Small, fast pinion for the servo's first compound gear, 100,000 a year. Datum: its lower end, z up, mm.

It spins at about 3,000 rpm on a fixed, hardened 2 mm pin, greased. A brass bush face lies at z −0.05 and the next gear on the same pin starts at z 3.0.

It drives a brass wheel 9.2 away, from z 1.45 to 2.55: 51 teeth, module 0.3, 20° pressure angle, profile shift −0.77, 15.44 over the tips. The ratio is 51 to 11.

It is driven by an acetal wheel on its own axis, whose web lies from z 0.05 to 0.95; the pinion is pushed into that web from above. The joint passes 0.042 N m at peak in both directions, hot or cold, from −10 to 50 °C. Tooth force is about 25 N.

At 3,000 rpm both bore and teeth wear, so this is case-hardened 16MnCr5, with the bore reamed to 2.02 mm before hardening.

Eleven teeth at 20 degrees would be undercut; they need a shift of at least 0.36 and get 0.45. The shift also lifts the roots to 2.82 mm, which leaves 0.4 mm of steel over the bore.

Acetal relaxes, so a smooth press fit in it would slip in time. Instead the teeth continue for the lowest 0.95 mm as stubs with their tips cut to 3.6 mm. They sit in a toothed hole in the web, and the torque passes through their flanks. The full 4.13 mm teeth above form the shoulder the web rests against.

That leaves 2 mm of teeth for a 1.1 mm wheel, so end play never runs the mesh off its edge. Overall length is 2.95 mm.

The part in build123d (millimetres):

```python
"""First pinion."""

import math
from collections import namedtuple
from build123d import *

LEAD_IN = 0.3
CENTRES = 9.2
STAGE_2 = (0.3, 11, 51, 0.45, 20, CENTRES, 0.03, 0.03)
TOPPING = 0.04  # off the pinions' diameter, to leave their tips a land
GEAR_BORE = 2.02
PINION_1_Z, PINION_1_L, STUB_1_D, WHEEL_1_Z, WHEEL_1_T = 23.75, 2.95, 3.6, 22.9, 1.8
Gear = namedtuple("Gear", "module teeth shift angle thinning topping")


def involute(angle):
    return math.tan(angle) - angle


def pinion_of(stage):
    module, teeth, _, shift, angle, _, thinning, _ = stage
    return Gear(module, teeth, shift, angle, thinning, TOPPING)


def tip_d(gear):
    return gear.module * (gear.teeth + 2 + 2 * gear.shift) - gear.topping


def root_d(gear):
    return gear.module * (gear.teeth - 2.5 + 2 * gear.shift)


def polar(radius, degrees):
    return radius * math.cos(math.radians(degrees)), radius * math.sin(math.radians(degrees))


def half_tooth(gear, radius):
    """Half the angle that an involute tooth fills at that radius, in degrees."""
    angle, pitch_r = math.radians(gear.angle), gear.module * gear.teeth / 2
    thickness = gear.module * (math.pi / 2 + 2 * gear.shift * math.tan(angle)) - gear.thinning
    roll = math.acos(min(1, pitch_r * math.cos(angle) / radius))
    return math.degrees(thickness / (2 * pitch_r) + involute(angle) - involute(roll))


def tooth_gaps(gear):
    """What the hob takes from a gear's blank: a ring with the teeth left out, whose roots are round. A tooth points along +x."""
    root, tip, pitch = root_d(gear) / 2, tip_d(gear) / 2 + 0.005, 360 / gear.teeth
    low = root + 0.2 * gear.module
    start = max(low, gear.module * gear.teeth / 2 * math.cos(math.radians(gear.angle)))
    flank = [(r, half_tooth(gear, r)) for r in (start + (tip - start) * (k / 5) ** 1.5 for k in range(6))]
    foot = flank[0][1]
    with BuildLine(mode=Mode.PRIVATE) as tooth:
        for side in (-1, 1):
            Spline(*[polar(r, side * a) for r, a in flank])
        Line(polar(tip, -flank[-1][1]), polar(tip, flank[-1][1]))
        ThreePointArc(polar(start, foot), polar(root, pitch / 2), polar(start, pitch - foot))
    outline = Wire([edge.rotate(Axis.Z, k * pitch) for k in range(gear.teeth) for edge in tooth.edges()])
    return Face(Wire.make_circle(tip + gear.module), [outline])


def section(*points):
    """Half the section of a round piece, from (radius, z) corners."""
    with BuildSketch(Plane.XZ) as half:
        Polygon(*points, align=None)
    return half.sketch


def pinion_profile(gear, length, stub_d, stub_l):
    """Outside of a pinion's blank, (radius, z), stub end first."""
    tip, stub = tip_d(gear) / 2, stub_d / 2
    return [(stub - LEAD_IN, 0), (stub, LEAD_IN), (stub, stub_l), (tip, stub_l), (tip, length - 0.1), (tip - 0.1, length)]


def pinion(gear, length, stub_d, stub_l):
    with BuildPart() as part:
        revolve(section((GEAR_BORE / 2, 0), *pinion_profile(gear, length, stub_d, stub_l), (GEAR_BORE / 2, length)), Axis.Z)
        extrude(tooth_gaps(gear), amount=length, mode=Mode.SUBTRACT)
    return part.part


PINION_1 = (pinion_of(STAGE_2), PINION_1_L, STUB_1_D, WHEEL_1_Z + WHEEL_1_T - PINION_1_Z)

result = pinion(*PINION_1)
```
